We need the front rail of a glazed lid, 200 mm square, on a spice box. Take the rim, where the lid rests on the base, as zero height, and measure inward from the outer face.

The side rails are 20 mm high with 45° mitres from the outer corners. The pane is 187 × 187 × 3 mm float glass, centred, with its underside at 13 mm. It may be 1 mm off in size and 0.2 mm in thickness, and mustn't rattle or be squeezed. A spoon lies beneath it, so keep the space inside at least 170 mm across.

A hook plate, 26 × 8 × 2.5 mm, sits on the outer face, centred at 8 mm height, with two 2 × 8 mm screws 18 mm apart. It carries 5.7 N when the full box is lifted by the lid. A 1.5 mm brass pin, 10 mm long, must stand 4 mm out of the rim at mid-length, 5 mm in, and stay there.

Steam and damp cloths; 3,000 a year.

Glass sets the shape here. The rail is a rosewood strip, 10 × 20 mm, mitred and lacquered, with one groove straight through it that the corners hide.

The groove is 5 mm deep and holds the pane by 3.5 mm, with 1.5 mm beyond its edge for size errors and movement of the wood. It is 4 mm high, from 13 to 17 mm above the rim. The pane lies on the lower flank and silicone fills the rest, so it neither rattles nor gets squeezed. That leaves 3 mm of wood above the groove.

The pin is driven into a 1.4 mm hole, 0.1 mm tighter than the wire and 6 mm deep, which ends 7 mm short of the groove. Two 1.4 mm pilot holes, 6 mm deep, take the hook plate's screws. They are 9 mm to each side of the pin and clear of it.

CAD program (FreeCAD, mm):

```python
"""Lid front."""

import FreeCAD as App
import Part
from FreeCAD import Vector

SIZE = 200
WALL = 10
LID_H = 20
LIP = 3  # wood outside the groove
GROOVE_DEPTH = 5
PANE_T = 3
PANE_GROOVE = PANE_T + 1  # the pane lies on the inner flank; silicone fills the rest
SCREW_L = 8
PILOT_D = 1.4
PIN_L = 10
PIN_OUT = 4
PIN_SEAT_D = 1.4  # driven into the lid
PLATE_T = 2.5
PLATE_HOLE_PITCH = 18
HOOK_UP = 8  # pivot above the joint
LATCH_PILOTS = [-PLATE_HOLE_PITCH / 2, PLATE_HOLE_PITCH / 2]


def mitred_strip(length, thickness, height):
    """Along X, outer face on y = 0, rim on top."""
    outline = Part.makePolygon(
        [
            Vector(-length / 2, 0, 0),
            Vector(length / 2, 0, 0),
            Vector(length / 2 - thickness, thickness, 0),
            Vector(-length / 2 + thickness, thickness, 0),
            Vector(-length / 2, 0, 0),
        ]
    )
    return Part.Face(outline).extrude(Vector(0, 0, height))


groove = Part.makeBox(
    SIZE, 2 * GROOVE_DEPTH, PANE_GROOVE, Vector(-SIZE / 2, WALL - GROOVE_DEPTH, LIP)
)

pilots = [
    Part.makeCylinder(
        PILOT_D / 2,
        SCREW_L - PLATE_T + 0.5,
        Vector(x, 0, LID_H - HOOK_UP),
        Vector(0, 1, 0),
    )
    for x in LATCH_PILOTS
]

pin_hole = Part.makeCylinder(
    PIN_SEAT_D / 2, PIN_L - PIN_OUT, Vector(0, WALL / 2, LID_H), Vector(0, 0, -1)
)

result = mitred_strip(SIZE, WALL, LID_H).cut([groove, *pilots, pin_hole])
Part.show(result)
```
